On a robot's deck, one lid carries a laser scanner below it and a warning lamp above it, so that both lift out together. Positions are (x, y) in mm from the deck's centre, y rearward.

1. The deck's opening runs from x = -32 to 32 and y = -261 to -180. M4 threads beside it are at (±43, -220) and (±43, -183).
2. The deck's front edge is an arc of 268.5 radius; another lid begins at y = -160.
3. The scanner, 250 g, hangs on spacers by M3 threads at (±22, -252) and (±22, -208).
4. The lamp stands on top, 100 wide, from y = -254 to -232, with M4 threads in its foot at (±38, -239).
5. The lamp's cable comes up at (22, -190), in a grommet for a 10 mm hole.

Yearly need: 300.

Scanner and lamp overlap in plan, which decides how the screws go in. The lamp covers the two front scanner screws, so the scanner's M3 heads are sunk flush into the top. The lamp's own screws come from below, and at x = ±38 their heads lie over solid deck, so they are sunk into the underside. The sheet is therefore countersunk from opposite faces, and 3 mm is thick enough for M4 heads.

The plate is 104 mm wide and runs from y = -263 to -172. It laps the opening by 20 mm at the sides, room for its four fixing screws, by 8 mm behind and by 2 mm in front, where the deck ends. Its corners have a 6 mm radius.

The load is a few hundred grams, so flat 5052 sheet will do: laser cut, the screw holes drilled and sunk in a jig, then painted.

The model, in CadQuery:

```python
"""Scanner plate."""

import cadquery as cq

SIDES = (1, -1)
LID_T = 3
SCANNER_PLATE = (52, -263, -172)
SCANNER_PLATE_SCREWS = [(s * 43, y) for s in SIDES for y in (-220, -183)]
SCANNER_Y = -230
SCANNER_SCREWS = 44
LAMP_D = 22
LAMP_Y = -254
LAMP_SCREWS = 76
LAMP_LEAD_HOLE = (22, -190, 10)
CLEARANCE = {3: 3.4, 4: 4.5}
SUNK_HEAD = 2.24


def pair(pitch, y=0):
    return [(-pitch / 2, y), (pitch / 2, y)]


def grid(width, height, x=0, y=0):
    return [(x + a * width / 2, y + b * height / 2) for a in SIDES for b in SIDES]


LAMP_FEET = pair(LAMP_SCREWS, LAMP_Y + LAMP_D - 7)
SCANNER_FEET = grid(SCANNER_SCREWS, SCANNER_SCREWS, 0, SCANNER_Y)

half, front, rear = SCANNER_PLATE
top = cq.Workplane("XY", origin=(0, 0, LID_T))
underside = cq.Workplane(cq.Plane(origin=(0, 0, 0), xDir=(-1, 0, 0), normal=(0, 0, -1)))

# Holes for ISO 10642 screws have their heads flush with the plate.
result = (
    cq.Workplane("XY")
    .center(0, (front + rear) / 2)
    .rect(2 * half, rear - front)
    .extrude(LID_T)
    .edges("|Z")
    .fillet(6)
    .copyWorkplane(top)
    .pushPoints(SCANNER_PLATE_SCREWS)
    .hole(CLEARANCE[4])
    .copyWorkplane(top)
    .pushPoints([LAMP_LEAD_HOLE[:2]])
    .hole(LAMP_LEAD_HOLE[2])
    .copyWorkplane(top)
    .pushPoints(SCANNER_FEET)
    .cskHole(CLEARANCE[3], SUNK_HEAD * 3, 90)
    .copyWorkplane(underside)
    .pushPoints(LAMP_FEET)
    .cskHole(CLEARANCE[4], SUNK_HEAD * 4, 90)
)
```
